This part covers a French press, guides its plunger rod and controls the spout. Heights are from the beaker's rim.

- Beaker: bore 95 mm, within 0.5 mm; rim 99.6 mm outside. The spout is about 42 mm wide at the rim and opens down to 23 mm below it.
- While the coffee steeps, the spout is covered; for pouring, coffee flows but stray grounds are held back. The user switches between the two by hand.
- Rod: 5 mm, sliding 124 mm on the axis and kept upright.
- The knob's 8 mm flat lands on the lid 8.3 mm above the rim.
- With the plunger up, a spacer 8 mm across flats stops against the lid 16.7 mm below the rim. The filter's edge is then 26 mm below the rim.
- Steam and coffee at 96 °C, food contact, dishwasher.
- 500,000 a year.

Turning the lid can do the switching, so no flap is needed. A skirt hangs 24 mm into the glass: below the spout's opening at 23 mm, and clear of the raised filter at 26 mm. One side is plain. The other has 23 slots, 1 mm wide and 19 mm high, spread over 45 mm to cover the spout. Together they open about 430 mm².

The skirt is 93 mm across at the top, which leaves 1 mm a side in the nominal bore, so the lid turns freely on the rim.

A 25 mm guide runs from the knob's landing down to the spacer's stop. Its bore widens from 5.5 to 5.9 mm with the draft, giving the rod 0.25 to 0.47 mm of play a side.

PP suits the heat and food contact. It is injection moulded with a single slide for the slots, which is why they are all parallel.

CAD program (FreeCAD, mm):

```python
"""Lid."""

from math import hypot, radians, sin, sqrt, tan

import FreeCAD as App
import Part
from FreeCAD import Vector

HEIGHT = 228.6
DRAFT = 0.5  # degrees of taper on moulded faces
SLOPE = tan(radians(DRAFT))
GLASS_H = 185
FLOOR_Z = 12
RIM_Z = FLOOR_Z + GLASS_H
KNOB_D = 24
KNOB_FLAT = 8
KNOB_CENTRE = sqrt(KNOB_D**2 - KNOB_FLAT**2) / 2
KNOB_Z = HEIGHT - KNOB_D / 2 - KNOB_CENTRE
LID_D, LID_EDGE, LID_ROUND, LID_UNDER, SKIRT_D, SKIRT_H = 105, 4, 2.5, 1.5, 93, 24
SLOTS, SLOT_W, SLOT_PITCH, SLOT_H, SLOT_TOP, SLOT_EDGE = 23, 1, 2, 19, 2, 0.25
LID_T, CEILING_Z, SKIRT_T, LID_FILLET = 3, 2.5, 2.4, 0.7
GUIDE_D, GUIDE_L, GUIDE_BORE, GUIDE_FILLET = 9, 25, 5.5, 1.5
LID_H = KNOB_Z - RIM_Z
SKIRT_LINE = [
    Vector(SKIRT_D / 2 - SKIRT_T + 2 * SLOPE * (SKIRT_H + CEILING_Z), 0, -SKIRT_H),
    Vector(SKIRT_D / 2 - SKIRT_T, 0, CEILING_Z),
]


def arc(start, end, centre):
    """The short arc between two points about a centre."""
    middle = ((start + end) * 0.5 - centre).normalize()
    return Part.Arc(start, centre + middle * start.distanceToPoint(centre), end).toShape()


def arc_centre(start, end):
    """The centre of the arc that leaves start level and drops to end."""
    across, drop = end.x - start.x, start.z - end.z
    return start - Vector(0, 0, (across**2 + drop**2) / (2 * drop))


def line_fillet(before, corner, after, radius):
    """Start, end and centre of the fillet between two lines."""
    a = (before - corner).normalize()
    b = (after - corner).normalize()
    half = a.getAngle(b) / 2
    length = radius / tan(half)
    return corner + a * length, corner + b * length, corner + (a + b).normalize() * (radius / sin(half))


def arc_fillet(foot, corner, hub, radius, side):
    """Ends, on the line and on the arc about hub, and centre of the fillet under that arc.

    The line rises from foot to corner; side is 1 for a fillet on its left, -1 on its right.
    """
    along = (corner - foot).normalize()
    across = Vector(-along.z, 0, along.x) * (radius * side)
    arc_radius = corner.distanceToPoint(hub)
    offset = corner + across - hub
    b = offset.dot(along)
    shift = -b + sqrt(b**2 - offset.dot(offset) + (arc_radius - radius) ** 2)
    centre = corner + across + along * shift
    return centre - across, hub + (centre - hub).normalize() * arc_radius, centre


def outer_edges(body, radius):
    """The edges of the slots outside that radius."""
    return [
        e
        for e in body.Edges
        if e.CenterOfMass.x < 0
        and -SLOT_TOP - SLOT_H < e.CenterOfMass.z < -SLOT_TOP
        and hypot(e.CenterOfMass.x, e.CenterOfMass.y) > radius
    ]


rim, skirt, guide_z, taper = LID_D / 2, SKIRT_D / 2, LID_H - GUIDE_L, GUIDE_L * SLOPE
hem = Vector(skirt - 2 * SLOPE * SKIRT_H, 0, -SKIRT_H)

# Dome, skirt and the rod's guide
dome_top = Vector(KNOB_FLAT / 2, 0, LID_H)
rim_top = Vector(rim, 0, LID_EDGE)
rim_bottom = Vector(rim, 0, 0)
skirt_top = Vector(skirt, 0, 0)
guide_top = Vector(GUIDE_D / 2, 0, LID_H - LID_T)
guide_bottom = Vector(GUIDE_D / 2 - 2 * taper, 0, guide_z)
bore_bottom = Vector(GUIDE_BORE / 2 + taper, 0, guide_z)
bore_top = Vector(GUIDE_BORE / 2, 0, LID_H)

dome = arc_centre(dome_top, rim_top)
ceiling = arc_centre(guide_top, SKIRT_LINE[1])

round_end, round_start, round_centre = arc_fillet(rim_bottom, rim_top, dome, LID_ROUND, 1)
under_start, under_end, under_centre = line_fillet(rim_top, rim_bottom, skirt_top, LID_UNDER)
guide_start, guide_end, guide_centre = arc_fillet(guide_bottom, guide_top, ceiling, GUIDE_FILLET, -1)
inner_start, inner_end, inner_centre = arc_fillet(SKIRT_LINE[0], SKIRT_LINE[1], ceiling, LID_FILLET, 1)
hem_start, hem_end, hem_centre = line_fillet(skirt_top, hem, SKIRT_LINE[0], LID_FILLET)

section = Part.Wire(
    [
        arc(dome_top, round_start, dome),
        arc(round_start, round_end, round_centre),
        Part.makeLine(round_end, under_start),
        arc(under_start, under_end, under_centre),
        Part.makeLine(under_end, skirt_top),
        Part.makeLine(skirt_top, hem_start),
        arc(hem_start, hem_end, hem_centre),
        Part.makeLine(hem_end, SKIRT_LINE[0]),
        Part.makeLine(SKIRT_LINE[0], inner_start),
        arc(inner_start, inner_end, inner_centre),
        arc(inner_end, guide_end, ceiling),
        arc(guide_end, guide_start, guide_centre),
        Part.makeLine(guide_start, guide_bottom),
        Part.makeLine(guide_bottom, bore_bottom),
        Part.makeLine(bore_bottom, bore_top),
        Part.makeLine(bore_top, dome_top),
    ]
)
lid = Part.Face(section).revolve(Vector(0, 0, 0), Vector(0, 0, 1), 360)

# Strainer slots
half_w = SLOT_W / 2
upper, lower = -SLOT_TOP - half_w, -SLOT_TOP - SLOT_H + half_w
outline = Part.Wire(
    [
        Part.makeLine(Vector(-GUIDE_D, half_w, lower), Vector(-GUIDE_D, half_w, upper)),
        Part.Arc(
            Vector(-GUIDE_D, half_w, upper),
            Vector(-GUIDE_D, 0, upper + half_w),
            Vector(-GUIDE_D, -half_w, upper),
        ).toShape(),
        Part.makeLine(Vector(-GUIDE_D, -half_w, upper), Vector(-GUIDE_D, -half_w, lower)),
        Part.Arc(
            Vector(-GUIDE_D, -half_w, lower),
            Vector(-GUIDE_D, 0, lower - half_w),
            Vector(-GUIDE_D, half_w, lower),
        ).toShape(),
    ]
)
slot = Part.Face(outline).extrude(Vector(-skirt, 0, 0))
slots = [slot.translated(Vector(0, (i - (SLOTS - 1) / 2) * SLOT_PITCH, 0)) for i in range(SLOTS)]
lid = lid.cut(slots)
lid = lid.makeFillet(SLOT_EDGE, outer_edges(lid, skirt - SKIRT_T / 3))

result = lid
Part.show(result)
```
